This plate carries a vacuum gripper's lift and valves. Positions in mm from the robot's tool axis; front is −y.

- Four support columns above, M8 at (±45, ±45).
- Lift cylinder below, M8 at (−65, ±22) and (−25, ±22).
- Guide brackets on upright faces at x = −146 and 150: two M8 each, at y = 40 and 60. Guide rods end just below the plate at x = −192, −228, 196 and 232, y = 50.
- On top, M5: regulator (80, −28), (104, −28); valve (−166, 7), (−166, −43); distributor (86, 70), (138, 70).
- Ejector below, M5 at (−188, −66), (−136, −66).
- Conduit bracket, M8 at (132, −68), (132, −32).
- Lift valve on a front face at y = −90, M4 at x = −202 and −182.
- Clips, M4: front face x = 27; right face y = 8.
- Hanging load 350 N, plus 750 N from the cylinder.
- 400 a year.

Nearly everything bolts to this plate, so it is a flat piece with many holes: aluminium flat bar, sawn and milled from above in one clamping. It measures 365 × 180 mm, from x = −215 to 150.

The edge threads set the thickness. M8 in the middle of a 20 mm edge leaves 6 mm of metal on each side. The load itself hardly matters at that thickness.

On the left the bracket's face must lie at x = −146, but the valve and ejector need the plate to reach further. So only the rear left corner is cut away, from y = 16 to the back edge. This gives the bracket its face.

Units on top get threads right through the plate. Columns, cylinder and ejector get clear holes, since they carry the threads themselves. Holes in the edges are drilled in a jig. The plate must still be turned for each of the three sides, left, right and front, but the jig's bushes place the holes, which saves measuring in each time.

CAD program (build123d, mm):

```python
"""Gripper top plate."""

import math
from collections import namedtuple
from build123d import *

DRAFT = 1.5
LEAD_IN = 1
COLUMN_PITCH = 90
TOP_PLATE, TOP_PLATE_T, TOP_NOTCH = (-215, 150, 90), 20, (-146, 16)  # from x, to x, half width
LIFT_X = -45
STOP_ROD_Y = 50


def polar(r, angle, about=(0, 0)):
    return about[0] + r * math.cos(math.radians(angle)), about[1] + r * math.sin(math.radians(angle))


def circle_of(r, count, start=0, about=(0, 0)):
    return [polar(r, start + 360 * k / count, about) for k in range(count)]


def corners(long, wide, about=(0, 0)):
    return [(about[0] + i * long / 2, about[1] + j * wide / 2) for i in (-1, 1) for j in (-1, 1)]


def outline(circles):
    """The face that tangents wrap round circles (x, y, r), taken anticlockwise; a negative r is a hollow corner."""
    touch = []
    for (x0, y0, r0), (x1, y1, r1) in zip(circles, circles[1:] + circles[:1]):
        touch.append(math.degrees(math.atan2(y1 - y0, x1 - x0) - math.acos((r0 - r1) / math.hypot(x1 - x0, y1 - y0))))
    edges = []
    for k, (x, y, r) in enumerate(circles):
        sweep = (touch[k] - touch[k - 1]) % 360 - (360 if r < 0 else 0)
        after = circles[(k + 1) % len(circles)]
        edges.append(Edge.make_three_point_arc(*(polar(r, touch[k - 1] + sweep * f, (x, y)) for f in (0, 0.5, 1))))
        edges.append(Edge.make_line(polar(r, touch[k], (x, y)), polar(after[2], touch[k], after)))
    return Face(Wire(edges))


def oblong(x0, y0, x1, y1, r):
    return [(x0 + r, y0 + r, r), (x1 - r, y0 + r, r), (x1 - r, y1 - r, r), (x0 + r, y1 - r, r)]


def pad(circles, z0, z1, edge=0, draft=DRAFT):
    """An outline in x and y, drawn from z0 to z1 with draft, its far edge rounded."""
    with BuildPart() as body:
        if len(circles) == 1:
            (x, y, r), high = circles[0], abs(z1 - z0)
            with Locations((x, y, high / 2)):
                Cone(r, r - high * math.tan(math.radians(draft)), high) if draft else Cylinder(r, high)
        else:
            extrude(outline(circles), abs(z1 - z0), dir=(0, 0, 1), taper=draft)
        if edge:
            fillet(body.faces().sort_by(Axis.Z)[-1].edges(), edge)
    solid = body.part.solid()
    return Pos(0, 0, z0) * (solid if z1 > z0 else solid.mirror(Plane.XY))


def spun(points, radius=0):
    """A body turned about z from (r, z) points; radius rounds the corners off the axis."""
    with BuildPart() as body:
        with BuildSketch(Plane.XZ) as section:
            Polygon(*points, align=None)
            if radius:
                fillet([v for v in section.vertices() if v.X > 0], radius)
        revolve(axis=Axis.Z)
    return body.part


Drilling = namedtuple("Drilling", "at along d depth tap pitch thread ream sink", defaults=(0, 0, 0, 0, 0))
Flat = namedtuple("Flat", "at along long wide r depth rim", defaults=(0,))  # long lies along x; rim: only so wide a frame has metal
COARSE = {3: 0.5, 4: 0.7, 5: 0.8, 6: 1, 8: 1.25, 10: 1.5, 12: 1.75, 16: 2, 20: 2.5, 24: 3}
CLEAR = {3: 3.4, 4: 4.5, 5: 5.5, 6: 6.6, 8: 9, 10: 11, 12: 13.5, 16: 17.5, 20: 22, 24: 25}
UP, DOWN = (0, 0, 1), (0, 0, -1)


def tapped(at, along, size, thread, pitch=0):
    pitch = pitch or COARSE[size]
    return Drilling(at, along, round(size - pitch - 0.01, 1), thread + math.ceil(2 * pitch), size, pitch, thread)


def room_of(f):
    if isinstance(f, Flat):
        return Plane(f.at, x_dir=(1, 0, 0), z_dir=f.along) * pad(oblong(-f.long / 2, -f.wide / 2, f.long / 2, f.wide / 2, f.r), 0, f.depth, draft=0)
    r = f.d / 2
    if isinstance(f, Drilling):
        mouth = (f.tap or f.ream or f.d) / 2
        points = [(0, -1), (f.sink / 2, -1), (f.sink / 2, 0), (mouth, f.sink / 2 - mouth)] if f.sink else [(0, -1), (mouth, -1)]
        points += [(mouth, f.thread), (r, f.thread)] if f.tap else [(mouth, f.depth - 0.5), (r, f.depth - 0.5)] if f.ream else []
        points += [(r, f.depth), (0, f.depth + 0.6 * r)]
    elif f.boss:
        points = [(f.boss / 2 - LEAD_IN, 0), (r, 0), (r, f.depth), (f.boss / 2, f.depth), (f.boss / 2, LEAD_IN)] if f.fit else [(f.boss / 2, 0), (r, 0), (r, f.depth), (f.boss / 2, f.depth)]
    else:
        points = [(0, 0), *([(r + LEAD_IN, 0), (r, LEAD_IN)] if f.fit else [(r, 0)]), (r, f.depth), (0, f.depth)]
    return Plane(f.at, z_dir=f.along) * spun(points)


def machine(features):
    """Takes seats, flats and holes out of the part that is being built."""
    add([room_of(feature) for feature in features], mode=Mode.SUBTRACT)


SIDES = (-1, 1)  # left and right


def on_plane(plane, points):
    return [(tuple(plane.from_local_coords(p)), tuple(-plane.z_dir)) for p in points]


COLUMNS = corners(COLUMN_PITCH, COLUMN_PITCH)


def plate(x0, x1, half, thick, cuts, corner=6):
    with BuildPart() as piece:
        with BuildSketch():
            with Locations(((x0 + x1) / 2, 0)):
                RectangleRounded(x1 - x0, 2 * half, corner) if corner else Rectangle(x1 - x0, 2 * half)
        extrude(amount=thick)
        machine(cuts)
    return piece.part


def through(points, size, thick):
    return [Drilling((*p, thick), DOWN, CLEAR[size], thick + 1) for p in points]


def threaded(points, size, thick, pitch=0):
    return [tapped((*p, thick), DOWN, size, thick + 3, pitch) for p in points]


LIFT_BOLTS = corners(40, 44, (LIFT_X, 0))
UNITS = {"regulator": (92, -62), "main valve": (-166, -18), "hub": (112, 70)}  # where each stands on the top plate
UNIT_BOLTS = {"regulator": [(-12, 34), (12, 34)], "main valve": circle_of(25, 2, 90), "hub": circle_of(26, 2), "junction": circle_of(36, 2)}
EJECTOR_AT, EJECTOR_BOLTS = (-162, -54), [(-26, -12), (26, -12)]  # under it
TOP_FRONT = Plane((0, -TOP_PLATE[2], TOP_PLATE_T / 2), x_dir=(1, 0, 0), z_dir=(0, -1, 0))
LIFT_VALVE_X, LIFT_VALVE_BOLTS = -192, circle_of(10, 2)
CONDUIT_BRACKET_AT, CONDUIT_BRACKET_BOLTS = (TOP_PLATE[1] + 27, -50), [(-18, 45), (18, 45)]
ROD_BRACKET_SEATS = [Plane((x, STOP_ROD_Y, TOP_PLATE_T / 2), x_dir=(0, s, 0), z_dir=(s, 0, 0)) for s, x in zip(SIDES, (TOP_NOTCH[0], TOP_PLATE[1]))]
ROD_BRACKET_BOLTS = circle_of(10, 2)
HOSE_CLIP = Plane((27, -TOP_PLATE[2], TOP_PLATE_T / 2), x_dir=UP, z_dir=(0, -1, 0))
END_CLIP = Plane((TOP_PLATE[1], 8, TOP_PLATE_T / 2), x_dir=(0, -1, 0), z_dir=(1, 0, 0))


def shifted(points, by):
    return [(by[0] + u, by[1] + v) for u, v in points]


def clip_hole(seat):
    return tapped(tuple(seat.origin), tuple(-seat.z_dir), 4, 12)


NOTCH_OVER = 14  # the cutter runs out past both edges
NOTCH_SIZE = TOP_NOTCH[0] - TOP_PLATE[0] + NOTCH_OVER, TOP_PLATE[2] - TOP_NOTCH[1] + NOTCH_OVER
TOP_PLATE_CUTS = [Flat((TOP_NOTCH[0] - NOTCH_SIZE[0] / 2, TOP_NOTCH[1] + NOTCH_SIZE[1] / 2, TOP_PLATE_T), DOWN, *NOTCH_SIZE, 7, TOP_PLATE_T + 0.5),
                  *through(COLUMNS + LIFT_BOLTS, 8, TOP_PLATE_T), *through(shifted(EJECTOR_BOLTS, EJECTOR_AT), 5, TOP_PLATE_T),
                  *threaded([p for unit, at in UNITS.items() for p in shifted(UNIT_BOLTS[unit], at)], 5, TOP_PLATE_T),
                  *threaded([(CONDUIT_BRACKET_AT[0] - v, CONDUIT_BRACKET_AT[1] + u) for u, v in CONDUIT_BRACKET_BOLTS], 8, TOP_PLATE_T),
                  *[tapped(*hole, 8, 17) for seat in ROD_BRACKET_SEATS for hole in on_plane(seat, ROD_BRACKET_BOLTS)],
                  *[tapped(*hole, 4, 12) for hole in on_plane(TOP_FRONT, shifted(LIFT_VALVE_BOLTS, (LIFT_VALVE_X, 0)))], clip_hole(HOSE_CLIP), clip_hole(END_CLIP)]

result = plate(*TOP_PLATE, TOP_PLATE_T, TOP_PLATE_CUTS, 0)
```
